- Three motor wires, each 1.8 mm thick, lie side by side along the top of a quadcopter's arm. They need shielding from grass, branches and propeller fragments.
- The arm's top face is flat for 11.7 mm across.
- Measured from the craft's centre, the wires lie flat from 51 mm outward. A shrink sleeve round them begins at 103.3 mm.
- The wires' tops are 1.9 mm above the arm, rising to about 2.1 mm near the sleeve.
- The owner must be able to take the cover off at the field to change the arm, without unsoldering a wire.
- No load in flight beyond the propeller's wash; -10 to 40 °C.
- 80,000 a year, at the lowest price that does the job.

The wires run straight and the section never changes, so a plain channel will do. At 80,000 a year an extruded profile, sawn to length, is cheaper than a moulding. Polycarbonate takes knocks in the cold.

The piece is 51 mm long. Placed from 52 to 103 mm, it covers the straight run and stops just short of the shrink sleeve. Inside it is 5.8 mm wide at the top, against 5.4 mm for three wires, and 2.2 mm high, which leaves 0.3 mm above them, and 0.1 mm near the sleeve.

The roof is 1 mm thick. The sides lean out from 7 mm across at the top to 9.6 mm at the base, so a branch slides off, and the top edges are rounded 1 mm. Each side ends in a flat foot 1.4 mm wide. That takes a strip of adhesive tape, which holds the cover and peels off for a repair. It needs no holes in the arm.

The model, in build123d:

```python
"""Wire cover. It runs along x from its inner end, which lies 52 mm from the craft's centre; z = 0 is the arm's top face."""

import math
from build123d import *

COVER_L = 51
COVER_W = 9.6
COVER_TOP = 7
COVER_H = 3.2
COVER_WALL = 1
WIRE_D = 1.8


def rounded(corners):
    """A face from corners (x, y) or (x, y, radius)."""
    points, edges, ends = [Vector(c[0], c[1]) for c in corners], [], []
    for k, (corner, p) in enumerate(zip(corners, points)):
        a, b = (points[k - 1] - p).normalized(), (points[(k + 1) % len(points)] - p).normalized()
        half, r = math.radians(a.get_angle(b)) / 2, corner[2] if len(corner) > 2 else 0
        if r and half < math.radians(89.9):
            ends.append((p + a * r / math.tan(half), p + (a + b).normalized() * (r / math.sin(half) - r), p + b * r / math.tan(half)))
        else:
            ends.append((p,))
    for k, here in enumerate(ends):
        if len(here) == 3:
            edges.append(Edge.make_three_point_arc(*here))
        if (ends[(k + 1) % len(ends)][0] - here[-1]).length > 1e-6:
            edges.append(Edge.make_line(here[-1], ends[(k + 1) % len(ends)][0]))
    face = Face(Wire(edges))
    return face if face.normal_at().Z > 0 else -face


def both_sides(half):
    """The corners of an outline that is symmetric about x = 0, from those of its half at positive x."""
    return [*half, *((-c[0], *c[1:]) for c in reversed(half) if c[0])]


def cover_section():
    inner = 3 * WIRE_D / 2 + 0.2
    return both_sides([(COVER_TOP / 2, COVER_H, 1), (COVER_W / 2, 0), (inner + 0.5, 0), (inner, COVER_H - COVER_WALL, 0.5)])


with BuildPart() as cover:
    extrude(Plane.YZ * rounded(cover_section()), COVER_L, dir=(1, 0, 0))

result = cover.part
```
